This plate closes the underside of a robot vacuum's ABS water tank, and also holds the mop plate that hangs below. From the robot's axis and the floor, the shell has a seat between radii 153.1 and 173.8, 47.55° to each side of the rear and 21.3 to 23.3 high.

The chassis below has two slots, 3.6 mm wide and centred 42.5 mm to each side, open to the rear and ending 148.2 mm behind the axis. The mop's two clips have barbs 6 mm long, 151.5 to 157.5 mm behind the axis. They spring outward to 41.85 mm from the centreline and need a ledge 13 mm high, with 2 mm free above it. If the cloth snags, the wheels can pull on the mop with 30 N. Two props on the mop plate pass this drag on rearward; they stand 42.1 to 44.8 mm to each side, up to 14.5 mm high, with their rear faces 148.9 mm behind the axis. Production is 30,000 a year.

It must be watertight, guide the tank and hold the mop, so I make it one ABS moulding that is welded into the shell. The plate is 2 mm thick, and its edge lies 0.2 mm inside the seat all round. At the seat's exact size it would have no play across its 256 mm, where either moulding can be 0.2 mm out, so many plates would not go in; the gaps at its two ends take up both errors. The weld is made with ABS solvent cement, thick with dissolved ABS, which fills the gap. A jig sets the plate by its tabs while the cement hardens; left loose, it could lie nearly 0.3 mm to one side and use up the tabs' play in the chassis slots.

Two tabs, 3 by 12 mm, reach down through the chassis slots to 11.3 mm above the floor. With 0.3 mm a side they guide the tank as it slides home. A window in each, 8 by 2.35 mm, takes the mop's barb; its lower edge at 12.95 mm is the ledge, and the barb bites about 0.8 mm. Slides in the tool form the windows. The tabs' front edges take the drag from the mop's props, before a barb reaches the end of its window.

The weakest section is beside a window, where posts 1.4 and 2.4 mm long remain, 2.8 mm thick after draft: 11 mm². Half of 30 N there is 1.4 MPa of mean shear. Bending is worse: if the longer post took these 15 N alone, as a cantilever as long as the window is high, it would see 15 × 2.35 / (2.8 × 2.4² / 6) = 13 MPa. ABS yields at about 40 MPa, so the tabs hold.

The model, in FreeCAD:

```python
"""Tank floor."""

import math
import FreeCAD as App
import Part
from FreeCAD import Vector

WALL = 2
RIB_DRAFT = 0.6
BODY_R = 175
TANK_HALF = 48  # degrees to each side of the rear
PLATE_LOW = 19
WELL_FLOOR = PLATE_LOW + WALL  # under bin and tank
TANK_INNER_R = 152
TANK_LOW = WELL_FLOOR + 0.3
SEAT_PLAY = 0.2  # all round the plate, for moulding tolerance; solvent cement fills it
TAB_X, TAB_Y = (41, 44), (-161, -149)
CLIP_X, CLIP_Y = 39, (-158, -151)


def polar(radius, angle, z):
    return Vector(radius * math.cos(math.radians(angle)), radius * math.sin(math.radians(angle)), z)


def rect(x0, x1, y0, y1, z):
    corners = [Vector(x0, y0, z), Vector(x1, y0, z), Vector(x1, y1, z), Vector(x0, y1, z)]
    return Part.makePolygon(corners + corners[:1])


def sector(inner, outer, start, end, z):
    middle = (start + end) / 2
    a, b, c = (polar(outer, angle, z) for angle in (start, middle, end))
    d, e, f = (polar(inner, angle, z) for angle in (end, middle, start))
    edges = [
        Part.Arc(a, b, c).toShape(),
        Part.LineSegment(c, d).toShape(),
        Part.Arc(d, e, f).toShape(),
        Part.LineSegment(f, a).toShape(),
    ]
    return Part.Face(Part.Wire(edges))


def tank_floor_plan(z):
    half = TANK_HALF - 0.45 - math.degrees(SEAT_PLAY / TANK_INNER_R)
    return sector(TANK_INNER_R + 1.1 + SEAT_PLAY, BODY_R - 1.2 - SEAT_PLAY, -90 - half, -90 + half, z)


CLIP_Z = (13, 15)


def clip_window():
    x0, y0, z0 = CLIP_X + 1, CLIP_Y[0] - 0.5, CLIP_Z[0] - 0.05
    return Part.makeBox(150 - x0, CLIP_Y[1] + 0.5 - y0, CLIP_Z[1] + 0.3 - z0, Vector(x0, y0, z0))


def guide_tab(top, bottom):
    """The right tab; it narrows by the draft angle as it goes down."""
    lean = (top - bottom) * math.tan(math.radians(RIB_DRAFT))
    root = rect(*TAB_X, *TAB_Y, top)
    tip = rect(TAB_X[0] + lean, TAB_X[1] - lean, TAB_Y[0] + lean, TAB_Y[1] - lean, bottom)
    return Part.makeLoft([tip, root], True, True)


low, high = TANK_LOW, TANK_LOW + WALL
floor = tank_floor_plan(low).extrude(Vector(0, 0, high - low))
# these tabs guide the tank in the chassis and take the mop plate's clips and its drag
tab = guide_tab(low, 11.3).cut(clip_window())
floor = floor.multiFuse([tab, tab.mirror(Vector(0, 0, 0), Vector(1, 0, 0))]).removeSplitter()

result = floor
Part.show(result)
```
